Thin leaves under a 190 kg gear reducer set its height, so that its output shaft lines up with a drum shaft to within half a millimetre. They lie between a flat steel deck and the reducer's foot, 600 mm long and 290 mm wide, along its two long edges; M16 bolts pass through 20 mm in from each long edge, 50 mm from one end and 40 mm from the other. The pack is 5 mm high at the nominal height, a bolt position sees up to 6 kN at starting, the deck is often wet, and 60 machines are built a year.

To land within half a millimetre, the leaves need to be 1 mm thick, five to a pack. Taking leaves out lowers the reducer, and extra ones raise it.

Each leaf is a strip 600 × 40 mm that supports the whole long edge of the foot. Loose washers at the bolts would leave the foot bridging between them. The strip's outer edge lies flush with the foot, and the bolt line runs down its middle.

The holes are 17.5 mm, 510 mm apart, and their midpoint is 5 mm off centre lengthwise, as the foot's is. The strip can be turned over about its long line but not end for end. Closed holes mean the bolts must come out to change a leaf; in return no leaf can creep out under vibration.

Stainless sheet stays flat and free of rust between painted faces. It is laser cut and needs no finish.

The part in FreeCAD (millimetres):

```python
"""Reducer shim."""

import FreeCAD as App
import Part
from FreeCAD import Vector

SHIM_T = 1
CLEAR = {4: 4.2, 5: 5.5, 6: 6.6, 8: 9, 10: 11, 12: 13.5, 16: 17.5, 20: 22}
CENTRES = 300
REDUCER_BASE, REDUCER_MID = (600, 290), CENTRES / 2 - 30
REDUCER_HOLES = [(x, y) for x in (-130, 380) for y in (-125, 125)]
length = REDUCER_BASE[0]
width = 40
t = SHIM_T
holes = [(x - REDUCER_MID, 0) for x, _ in REDUCER_HOLES[::2]]
d = CLEAR[16]

result = Part.makeBox(length, width, t, Vector(-length / 2, -width / 2, 0))
for x, y in holes:
    result = result.cut(Part.makeCylinder(d / 2, t, Vector(x, y, 0)))

Part.show(result)
```
